The tail boom of a drone helicopter is a round tube, 25 mm across with a 1 mm wall. Two supports, 178 mm apart, hold it between the frame sides. Dimensions are from the boom's axis and the support's mid-length.

- Frame sides: inner faces 60 mm apart. Each has M3 clearance holes 11 mm below the axis, 8 mm fore and aft, with a reamed 2 mm dowel hole midway.
- A separate cap closes over the boom. Its two M3 screws stand 19.5 mm either side, and its underside is 0.5 mm above the axis.
- At the rear support the boom has a 3 mm hole underneath, for a locking screw that sets its length and angle.
- Sideways load from the tail: 107 N at the rear support.
- Pull along the boom when the parachute opens at 16 m/s: about 600 N.
- The boom must come out for repair.
- 120 a year.

The boom needs a set length and angle, so this support must locate as well as clamp. It is milled from a block of 6061-T6, 60 mm wide to fill the frame and 24 mm long, which leaves 4 mm beyond the centres of the side screws.

The lower half of a 25 mm bore carries the tube. The top face stops 0.5 mm below the axis, so 1 mm stays open under the cap and its screws grip the boom before the faces meet. The cap's threads run right through the block.

Under the boom 3.5 mm of metal remains, tapped M3 for the locking screw. If that screw took the whole 600 N it would see about 120 MPa in shear, and the clamp's grip helps it.

The side threads are 7.5 mm deep, and a 2 mm dowel hole sits between them, so the screws only pull the frame tight. Threads and dowel holes are made in a jig, which makes any block interchangeable.

The part in CadQuery (millimetres):

```python
"""Boom saddle."""

import cadquery as cq

PITCH = {2.5: 0.45, 3: 0.5, 4: 0.7, 5: 0.8, 6: 1}  # ISO coarse threads
DOWEL, DOWEL_HOLE = (2, 6), 5  # ISO 2338: diameter and length; depth of its hole
FRAME_IN = 30  # inner face of each frame side
BOOM_D = 25
SADDLE_SCREW = 8
SADDLE_DROP = 11
CAP_SCREW_X = 19.5


def tap(d, depth, points):
    """A blind thread, its core drilled two pitches deeper."""
    way = 1 if depth > 0 else -1
    thread = points.circle(d / 2).extrude(depth)
    core = points.circle((d - PITCH[d]) / 2).extrude(depth + way * 2 * PITCH[d])
    return thread.union(core)


SADDLE_L = 2 * SADDLE_SCREW + 8
CLAMP_GAP = 0.5


def make_boom_saddle():
    """The boom runs along z; y is up."""
    saddle = (
        cq.Workplane("XY")
        .workplane(offset=-SADDLE_L / 2)
        .polyline([
            (-FRAME_IN, -16),
            (FRAME_IN, -16),
            (FRAME_IN, -6),
            (24, -CLAMP_GAP),
            (-24, -CLAMP_GAP),
            (-FRAME_IN, -6),
        ])
        .close()
        .extrude(SADDLE_L)
        .edges("|Z")
        .edges("not <Y")
        .fillet(1)
    )
    saddle = saddle.cut(cq.Workplane("XY").circle(BOOM_D / 2).extrude(SADDLE_L, both=True))

    for side in (-1, 1):
        end = cq.Workplane("YZ", origin=(side * FRAME_IN, -SADDLE_DROP, 0))
        screws = end.pushPoints([(0, -SADDLE_SCREW), (0, SADDLE_SCREW)])
        saddle = saddle.cut(tap(3, -side * 7.5, screws))
        # A reamed hole in both ends of a piece that spans the frame.
        saddle = saddle.cut(end.circle(DOWEL[0] / 2).extrude(-side * DOWEL_HOLE))

    cap_screws = cq.Workplane("XZ").pushPoints([(-CAP_SCREW_X, 0), (CAP_SCREW_X, 0)])
    saddle = saddle.cut(cap_screws.circle(3 / 2).extrude(16))
    return saddle.cut(cq.Workplane("XZ", origin=(0, -16, 0)).circle(3 / 2).extrude(-8))


result = make_boom_saddle()
```
